For a double-acting air cylinder of 10 mm bore, with a 3.2 mm stroke, we need the piston. Distances run rearward from its front face.
- The rod has a 3.97 mm pilot reaching 1 mm in, then an M3 stud ending at 5.8 mm. A plate is clamped on the front face.
- Carry a ring magnet, 9.53 × 6.35 × 0.79 mm, and a rubber ring that is 0.8 mm thick when squeezed, both behind that plate. The magnet is sensed from outside.
- Carry a two-way seal for a 6.5 mm groove floor, 1.4 mm wide and 10.5 mm outside. It may only run where the bore is honed: between 1.2 and 7.6 mm over the whole stroke.
- A bumper ring, 5.6 mm bore and 1.5 mm thick, sits on the back. Its seat lies at 8.3 mm.
- No air may pass along the thread.
- It is tightened from behind to 0.2 N m. Pressure is up to 1.05 MPa.

All but the driver slot is round and concentric, so I turn it from 303 stainless, which is nearly non-magnetic and leaves the magnet's field to the switch.

A 6.2 mm hub, 1.6 mm long, centres the magnet and leaves 0.81 mm for the rubber ring. The lands are 9.9 mm across. The seal's groove runs from 5.3 to 7.1 mm, inside the honed limits at both ends of the stroke, and 1.8 mm wide for the 1.4 mm seal. The back land ends in a 0.5 mm ramp, over which the seal is stretched on.

A 6 mm boss, 1 mm high, grips the bumper and stays 0.5 mm below its face. The boss has a driver slot 1 mm wide and 0.9 mm deep.

The thread is blind, which closes the leak path along the stud. The drill's point stops about 0.6 mm short of the driver slot. A 4 mm pilot bore, not the thread, centres the piston on the rod.

The part in build123d (millimetres):

```python
"""Piston."""

from math import radians, tan
from build123d import *

M3, M3_PITCH = 3, 0.5
M3_CORE = M3 - M3_PITCH
DRILL_ANGLE = 140
LEAD_IN = 0.3  # chamfer on spigots and bores
BREAK = 0.15  # broken edge on small turned pieces
SEAL_LEAD, SEAL_RAMP = 0.5, 0.25  # length and height of a ramp that a seal passes
BORE_D = 10
PILOT_D = 4
PISTON_HUB_D, PISTON_HUB_L = 6.2, 1.6
PISTON_D, PISTON_BACK, PISTON_L = BORE_D - 0.1, 8.3, 9.3  # the boss ends 0.5 inside its bumper
PISTON_GROOVE_AT, PISTON_GROOVE_W, PISTON_GROOVE_D = 5.3, 1.8, 6.5
PISTON_BOSS_D, DRIVER_SLOT_W, DRIVER_SLOT_DEPTH = 6, 1, 0.9
PISTON_PILOT_DEPTH, PISTON_THREAD_DEPTH, PISTON_DRILL_DEPTH = 1.3, 6.55, 7.35
DOWNWARD = (Align.CENTER, Align.CENTER, Align.MAX)


def cone_length(d, angle=DRILL_ANGLE):
    """Length of a point of that included angle."""
    return d / 2 / tan(radians(angle / 2))


BOTTOM = (0, 0, -1)


def facing(way, *points):
    """Places on a face that looks that way."""
    return Locations(*[Plane(point, z_dir=way).location for point in points])


def half_section(points, plane=Plane.XZ):
    """The sketch of a round piece, from (radius, z) corners."""
    with BuildSketch(plane) as section:
        with BuildLine():
            Polyline(*points, close=True)
        make_face()
    return section.sketch


def drilled(d, depth):
    """A blind hole that ends in the drill's point, at each current place."""
    Hole(d / 2, depth)
    with Locations((0, 0, -depth)):
        Cone(0, d / 2, cone_length(d), align=DOWNWARD, mode=Mode.SUBTRACT)


def chamfered_hole(d, mouth, depth):
    """A thread or reamed seat with a 90 degree lead-in, at each current place."""
    CounterSinkHole(d / 2, mouth / 2, depth, 90)


hub, land, boss = PISTON_HUB_D / 2, PISTON_D / 2, PISTON_BOSS_D / 2
groove_end = PISTON_GROOVE_AT + PISTON_GROOVE_W
with BuildPart() as piston:
    # Hub for the magnet, two lands with the seal's groove, and the boss for the rear bumper
    revolve(half_section([
        (0, 0), (hub - LEAD_IN, 0), (hub, LEAD_IN), (hub, PISTON_HUB_L),
        (land - LEAD_IN, PISTON_HUB_L), (land, PISTON_HUB_L + LEAD_IN), (land, PISTON_GROOVE_AT),
        (PISTON_GROOVE_D / 2, PISTON_GROOVE_AT), (PISTON_GROOVE_D / 2, groove_end), (land, groove_end),
        (land, PISTON_BACK - SEAL_LEAD), (land - SEAL_RAMP, PISTON_BACK), (boss, PISTON_BACK),
        (boss, PISTON_L - BREAK), (boss - BREAK, PISTON_L), (0, PISTON_L)]), Axis.Z)
    # The thread is blind, so that no air passes along it
    with facing(BOTTOM, (0, 0, 0)):
        chamfered_hole(PILOT_D, PILOT_D + 2 * BREAK, PISTON_PILOT_DEPTH)
        Hole(M3 / 2, PISTON_THREAD_DEPTH)
        drilled(M3_CORE, PISTON_DRILL_DEPTH)
    with Locations((0, 0, PISTON_L)):
        Box(PISTON_D, DRIVER_SLOT_W, DRIVER_SLOT_DEPTH, align=DOWNWARD, mode=Mode.SUBTRACT)

result = piston.part
```
